- Job: joins a load plate to four 17 mm rollers that run between two shafts below it.
- Datum: middle of the underside; x along the travel, y across, z up.
- Plate: rests at z 12.5, on four M5 screws at x ±18, y ±16.
- Two fixed M5 roller axles, screwed in from below at (−8.4, −0.77) and (26.8, −0.77), tips at z 11.75.
- Two eccentrics, 15.94 mm diameter and 7 mm high, at (−26.73, 0.93) and (8.47, 0.93), turned from above. Their M5 axles pass down through the body and swing 0.75 mm round those centres.
- A 10 x 1 mm washer on every axle, flush with the underside.
- End caps 2.2 mm thick, each on two M2.5 x 6 countersunk screws at y ±17, z 8.
- Loads: 200 N down or sideways on the plate; axles clamp with 3,000 N.
- Strip available: 52 mm wide.

Everything but the holes can come from one section, so the body is sawn from a 46 x 12.5 mm extrusion in 6063-T6, milled, and anodised black. It is 72 mm long, which covers the rollers' 69.8 mm.

A relief 20 mm wide and 0.5 mm deep runs along the top. It keeps eccentrics and axle tips off the plate, which rests on the two pads beside it.

The eccentrics' seats are 16 mm in diameter and 7 mm deep. Below them are 4 mm of floor and a 6.7 mm hole, which lets a 5 mm axle swing 0.75 mm with 0.1 mm to spare. The washers lie in 12 mm spot faces, wide enough for the same swing. Under a washer the 3,000 N gives about 70 MPa on the floor.

The fixed axles get about 10 mm of thread, twice their diameter, because aluminium threads are weak.

CAD program (CadQuery, mm):

```python
"""Plain body."""

from math import cos, radians, sin, tan
import cadquery as cq

AXLE_M, MOUNT_M = 5, 5
CAP_M = 2.5
PITCH = {2.5: 0.45, 5: 0.8, 6: 1}
MOUTH = 0.4  # chamfer at the mouth of a hole
EDGE = 0.5  # corner radius of the extrusions
ROLLER_GAUGE = 20.46
SPACER_T = 1
SPOT_D = 12
WIDTH = 46
BODY_H = 12.5
RELIEF_W, RELIEF_DEPTH = 20, 0.5
MOUNT_PITCH = (36, 32)  # size 15 carriage top: 4 x M5


class Carriage:
    def __init__(self, length, first_axle, pitch, fixed_side):
        self.length = length
        self.first_axle = first_axle
        self.pitch = pitch
        self.fixed_side = fixed_side


PLAIN = Carriage(length=72, first_axle=-26, pitch=17.6, fixed_side=-1)
SHAFT_Y = 11
AXLE_Y = SHAFT_Y - ROLLER_GAUGE / 2
SEAT_D = 16
OFFSET = 0.75
SET_ANGLE = 12
ECCENTRIC_H = 7
SEAT_HOLE_D = 6.7
CAP_T = 2.2
CAP_SCREW_Y, CAP_SCREW_Z, CAP_SCREW_L = 17, 8, 6


def axles(c):
    """The four roller axes of a carriage, in a zigzag row."""
    return [(c.first_axle + k * c.pitch, AXLE_Y * (-1) ** k) for k in range(4)]


def fixed_axles(c):
    return [(x, y) for x, y in axles(c) if y * c.fixed_side > 0]


def seats(c):
    """Centres of the eccentrics that carry the other two rollers."""
    angle = radians(SET_ANGLE * c.fixed_side)
    return [(x - OFFSET * cos(angle), y - OFFSET * sin(angle)) for x, y in axles(c) if y * c.fixed_side < 0]


def tap_depths(m, engaged):
    """Depths of thread and of tap drill for a screw that goes so far into a blind hole."""
    return engaged + 2 * PITCH[m], engaged + 4 * PITCH[m]


def tapped_hole(m, engaged):
    """The room of a chamfered, tapped hole below z = 0 with its drill point."""
    thread, drill = tap_depths(m, engaged)
    core_r = (m - PITCH[m]) / 2
    return (
        cq.Workplane("XZ")
        .polyline([
            (0, 0),
            (m / 2 + MOUTH, 0),
            (m / 2, -MOUTH),
            (m / 2, -thread),
            (core_r, -thread),
            (core_r, -drill),
            (0, -drill - core_r / tan(radians(59))),
        ])
        .close()
        .revolve(360, (0, 0, 0), (0, 1, 0))
    )


c = PLAIN

body = (
    cq.Workplane("XY")
    .box(c.length, WIDTH, BODY_H, centered=(True, True, False))
    .edges("|X")
    .fillet(EDGE)
)
relief = (
    cq.Workplane("XY", origin=(0, 0, BODY_H - RELIEF_DEPTH))
    .box(c.length, RELIEF_W, RELIEF_DEPTH, centered=(True, True, False))
)
body = body.cut(relief)

body = (
    body.copyWorkplane(cq.Workplane("XY", origin=(0, 0, BODY_H)))
    .rarray(*MOUNT_PITCH, 2, 2)
    .cskHole(MOUNT_M, MOUNT_M + 2 * MOUTH, 90)
)

floor = cq.Workplane("XY", origin=(0, 0, BODY_H - RELIEF_DEPTH))
body = (
    body.copyWorkplane(floor)
    .pushPoints(fixed_axles(c))
    .cskHole(AXLE_M, AXLE_M + 2 * MOUTH, 90)
)
body = (
    body.copyWorkplane(floor)
    .pushPoints(seats(c))
    .cboreHole(SEAT_HOLE_D, SEAT_D, ECCENTRIC_H)
)

# spot faces in the underside
spots = (
    cq.Workplane("XY")
    .pushPoints(fixed_axles(c) + seats(c))
    .circle(SPOT_D / 2)
    .extrude(SPACER_T)
)
body = body.cut(spots)
body = (
    body.copyWorkplane(cq.Workplane("YX", origin=(0, 0, SPACER_T)))
    .pushPoints([(y, x) for x, y in fixed_axles(c)])
    .cskHole(AXLE_M, AXLE_M + 2 * MOUTH, 90)
)

cap_hole = tapped_hole(CAP_M, CAP_SCREW_L - CAP_T)
for end in (-1, 1):
    for y in (-CAP_SCREW_Y, CAP_SCREW_Y):
        body = body.cut(
            cap_hole.rotate((0, 0, 0), (0, 1, 0), end * 90)
            .translate((end * c.length / 2, y, CAP_SCREW_Z))
        )

result = body
```
